Inside an underwater arm's elbow, this part joins gearbox and bearings into one unit that slides in from the rear and is screwed to the housing front. Datum: its front face.

- Housing bore Ø56. A Ø41.9 pilot on the housing front enters 2 mm.
- Two bearings, Ø42 × 12, start at 2 and 28.5 mm; a cable winds round the shaft between them.
- Front joint: four M3 screws on Ø48.6 at 45°, 135°, 225° and 315°; two Ø4 dowels on the same circle at 60° and 255°.
- Gearbox: Ø52, pilot Ø24, six M4 screws on Ø34, the first at 30°, two Ø4 dowels at 0° and 180°, 44 ± 0.06 mm apart, 5 mm proud. Its face lies at most 50 mm back, so that its shaft engages.
- Flat cables lie along the housing wall: 15.2 mm wide at 0°, 12.8 mm at 180°, both 0.8 mm thick. The second must reach the space between the bearings.
- 30 N m, 50 N m peak. Weight here loads the shoulder.
- 30 a year.

Aluminium 6061-T6 keeps the elbow light. The part is turned, so that bearing seat and gearbox pilot share one axis, then milled and drilled. At Ø55.4 it slides in the Ø56 bore.

The gearbox face lies 48.5 mm back, behind an 8 mm web. The six screw heads are sunk in that web, clear of the rear bearing.

Round holes for the gearbox dowels would fight the pilot. They stand in radial slots 4.1 mm wide and 4.7 mm long instead, so only the pilot centres and the flanks take torque. At 50 N m each dowel pushes 1.14 kN on about 4 × 4.3 mm: 66 MPa, against 275 MPa yield.

The front dowel holes are unevenly spaced, so the part fits one way only.

Two channels run the full length, 2.5 mm below the housing bore, and slide over the cables. A Ø14 window at 180° leads to the space between the bearings, and a 4 mm deep groove round the whole part gives the cable room to fold.

The part in build123d (millimetres):

```python
"""Drive carrier. Z = 0 is the front face of the housing (the "can"), whose welded front is the "nose".
This part's own front face, the brief's datum, lies at Z = -15, and the gearbox lies toward -Z."""

from math import cos, degrees, radians, sin
from types import SimpleNamespace as Sizes
from build123d import *

STOP_SPARE = 1  # degrees from each end of a range to its stop
LEAD_IN = 0.5  # chamfer on bores, spigots and shaft ends
PITCH = {2: 0.4, 2.5: 0.45, 3: 0.5, 4: 0.7, 5: 0.8, 6: 1, 8: 1.25}  # ISO coarse
CLEAR = {2: 2.4, 2.5: 2.9, 3: 3.4, 4: 4.5, 5: 5.3, 6: 6.6, 8: 9}
HEAD_ROOM = {2: 4.2, 3: 6, 4: 7.5}  # counterbores for ISO 4762 heads
FINE = 1  # pitch of all housing and gland threads
DOWEL = Sizes(sunk=5, hole=6, play=0.2, lead=0.3, turns=(60, 255))  # unevenly set, so that a carrier meets its nose one way only; the play in the nose takes up what its weld draws
GEAR_SLOT = Sizes(play=0.1, travel=0.6, place=0.02)  # only its pilot centres a gearbox; its dowels stand in radial slots of the carrier and bear on their flanks
NOSE_SCREWS = Sizes(count=4, first=45)  # they leave the carrier's sides free for its wire channels
BEARING = {"6002": Sizes(bore=15, d=32, width=9, ring=20.4), "6004": Sizes(bore=20, d=42, width=12, ring=27),
           "7005": Sizes(bore=25, d=47, width=12, ring=32), "71900": Sizes(bore=10, d=22, width=6, ring=14.2)}
BIG_GLAND = Sizes(d=10, thread=6, af=13, height=16, cable=5.5)
CORE, POWER_CORE = 0.8, 1  # over the insulation, of 0.14 and 0.2 mm2
RIBBON = Sizes(power=18 * POWER_CORE, signals=10 * CORE, arm=19 * CORE, forearm=16 * CORE, hand=12 * CORE, pods=9 * CORE, apart=1)  # widths
GLAND_BOSS = Sizes(d=15, length=8, thread=BIG_GLAND.d, pitch=FINE, at=35)
SHOULDER_MOTOR = Sizes(d=52, gear=78, motor_d=38, motor=44, brake=13, encoder=10, hexagon=14, out=28, pilot=24, circle=34, count=6, screw=4, dowels=(4, 44))
ELBOW_MOTOR = Sizes(d=52, gear=62, motor_d=38, motor=44, brake=13, encoder=10, hexagon=14, out=20, pilot=24, circle=34, count=6, screw=4, dowels=(4, 44))
WRIST_MOTOR = Sizes(d=36, gear=48, motor_d=32, motor=45, brake=13, encoder=10, hexagon=8, out=16, pilot=18, circle=25.6, count=4, screw=3, dowels=(3, 28))
GAP = 1  # between a housing and what turns in front of it
BIG = Sizes(d=60, wall=2, front=(56.6, 4), relief=(57.6, 78, 176), length=204, band=12, seam=12, seat=57.5, cap=5, cap_bore=46, spanner=(4, 34),
            seal=(20, 28, 7), bearing=BEARING["6004"], chamber=14.5, collar=25, screw=3, dowel=4, circle=48.6, spot=6.8, motor=ELBOW_MOTOR, web=8,
            dog=Sizes(r=17.3, width=4, length=6), plug_at=0, cable=4.5, channels={0: RIBBON.arm, 180: RIBBON.forearm},
            hub_d=40, hub=54, link=28, recess=(35, 10), hub_bore=18, hub_floor=2.5, hub_way=16, key=(6, 36, 3.5, 2.8), end_screw=8, washer=(24, 2), way=14, slot=5, socket=12)
SHOULDER = Sizes(**{**vars(BIG), "motor": SHOULDER_MOTOR, "relief": None, "chamber": 4, "cable": None, "socket": 20,  # no cable passes its shaft
                    "channels": {0: RIBBON.power + RIBBON.apart + RIBBON.signals, 90: RIBBON.arm, 180: RIBBON.pods}})
SMALL = Sizes(d=50, wall=2, front=(47.5, 120), relief=None, length=175, band=10, seam=15, seat=47.5, cap=5, cap_bore=38, spanner=(3, 28),
              seal=(15, 22, 7), bearing=BEARING["6002"], chamber=11, collar=19, screw=3, dowel=3, circle=38.4, spot=6.8, motor=WRIST_MOTOR, web=7,
              dog=Sizes(r=13.4, width=2.5, length=4), plug_at=-8, cable=4, channels={0: RIBBON.forearm, 180: RIBBON.hand},
              hub_d=30, hub=40, link=19, recess=(26, 7), hub_bore=13, hub_floor=2, hub_way=12, key=(4, 18, 2.5, 1.8), end_screw=6, washer=(18, 1.6), way=10.5, slot=4.2, socket=9)
NOSE_BACK, FIRST_BEARING = 15, 17  # where carrier and front bearing begin
CARRIER_PLAY = 0.6  # the can's bore guides the carrier all the way to its dowels
CHANNEL = Sizes(depth=2.5, ends=14, groove=4)  # under the can's bore, along the whole carrier; its round ends; the groove in which a ribbon folds or fans out
WIRE_SEAL = Sizes(length=12, step=1.2, neck=4)  # resin poured round the cable in a shaft's bore, and the step that bears it against the water
for drive in (SHOULDER, BIG, SMALL):
    drive.bore = drive.d - 2 * drive.wall
    drive.carrier = drive.bore - CARRIER_PLAY
    drive.middle = FIRST_BEARING + drive.bearing.width + drive.chamber / 2  # of the cable chamber
    drive.floor = FIRST_BEARING + 2 * drive.bearing.width + drive.chamber
    drive.face = drive.floor + drive.web  # where the gear motor sits
    drive.rear = drive.length - drive.cap
    drive.hub_end = drive.hub - drive.recess[1]
    drive.shaft_bore = round(drive.end_screw - PITCH[drive.end_screw], 1)
    drive.end_tapped = 1.5 * drive.end_screw + 1
    drive.shaft_end, drive.shaft_back = drive.hub_end - drive.hub_floor, 0.5 - drive.floor
    drive.key_at = 2 * GAP + drive.key[1] / 2
    drive.slot_at = drive.plug_at + WIRE_SEAL.length + 3 + drive.slot / 2


def outline(*corners):
    """Half section for a revolve about Z. A corner is (diameter, z) or (diameter, z, chamfer)."""
    plain = [Vector(c[0] / 2, c[1]) for c in corners]
    points = []
    for k, corner in enumerate(corners):
        here, beside = plain[k], (plain[k - 1], plain[(k + 1) % len(plain)])
        points += [here + (other - here).normalized() * corner[2] for other in beside] if len(corner) > 2 else [here]
    with BuildSketch(Plane.XZ.rotated((0, 0, 135))) as section:  # between the side holes
        with BuildLine():
            Polyline(*points, close=True)
        make_face()
    return section.sketch


def side(turn, d, z):
    """The plane that touches a round of diameter d at height z, turned so far from +X; its X runs along the axis."""
    out = Vector(cos(radians(turn)), sin(radians(turn)))
    return Plane(out * (d / 2) + Vector(0, 0, z), x_dir=(0, 0, 1), z_dir=out)


def core(d):
    """Tap drill of a coarse thread."""
    return round(d - PITCH[d] + 0.001, 2 if d < 3 else 1)


def tapped(d, depth):
    """A blind tapped hole, drilled two pitches deeper."""
    Hole(d / 2, depth)
    Hole(core(d) / 2, depth + 2 * PITCH[d])


def undercut(bore, d, start, end):
    """Corners of a wide groove from diameter bore to diameter d; here it is cut from outside, for the cable."""
    return [(bore, start), (d, start), (d, end), (bore, end)]


def arc_slot(radius, width, first, last, spare=STOP_SPARE):
    """A round-ended slot along an arc between two angles, with spare at both ends; here it cuts the cable channels."""
    with BuildSketch() as track:
        with BuildLine():
            path = CenterArc((0, 0), radius, first - spare, last - first + 2 * spare)
        SlotArc(path, width)
    return track.sketch


def round_at(d, turns, z=0):
    """Points on a circle of diameter d."""
    return [Vector(d / 2, 0, z).rotate(Axis.Z, turn) for turn in turns]


def nose_dowels(s):
    return round_at(s.circle, DOWEL.turns, -NOSE_BACK)


def gear_dowels(m, z=0):
    return round_at(m.dowels[1], (0, 180), z)


def channels(s):
    """Radius of the channels' round ends' centres, and each channel's first and last angle."""
    return s.bore / 2 - CHANNEL.depth + CHANNEL.ends / 2, [(turn - degrees(width / s.bore), turn + degrees(width / s.bore)) for turn, width in s.channels.items()]


s = BIG

m, root, free = s.motor, s.carrier - 2 * CHANNEL.groove, s.bearing.ring + 1
middle, (radius, arcs) = s.middle if s.cable else GLAND_BOSS.at, channels(s)
groove = undercut(s.carrier, root, s.way / 2 + 1 - middle, -s.way / 2 - 1 - middle)
with BuildPart() as carrier:
    revolve(outline((s.bearing.d, -NOSE_BACK, 0.3), (s.carrier, -NOSE_BACK, 1), *groove, (s.carrier, -s.face, LEAD_IN), (m.pilot, -s.face, 0.3),
                    (m.pilot, -s.floor - 1), (free, -s.floor - 1), (free, -s.floor), (s.bearing.d, -s.floor)), Axis.Z)
    for ends in arcs:
        extrude(arc_slot(radius, CHANNEL.ends, *ends, spare=0), s.face, dir=(0, 0, -1), mode=Mode.SUBTRACT)
    with Locations((0, 0, -NOSE_BACK)), PolarLocations(s.circle / 2, NOSE_SCREWS.count, NOSE_SCREWS.first):
        tapped(s.screw, 2.5 * s.screw - 0.5)
    with Locations(*nose_dowels(s)):
        Hole(s.dowel / 2, DOWEL.hole)
    with Locations((0, 0, -s.floor)), PolarLocations(m.circle / 2, m.count, 180 / m.count):
        CounterBoreHole(CLEAR[m.screw] / 2, HEAD_ROOM[m.screw] / 2, m.screw + 0.5, s.web + 1)
    with BuildSketch(Plane.XY.offset(-s.face)):
        with Locations(*gear_dowels(m)):
            SlotCenterToCenter(GEAR_SLOT.travel, m.dowels[0] + GEAR_SLOT.play)
    extrude(amount=DOWEL.hole, mode=Mode.SUBTRACT)
    chamfer(carrier.edges(Select.LAST).group_by(Axis.Z)[0], DOWEL.lead)
    if s.cable:
        with Locations(side(180, s.carrier, -s.middle)):
            Hole(s.way / 2, s.carrier / 4)  # window into the cable chamber

result = carrier.part
```
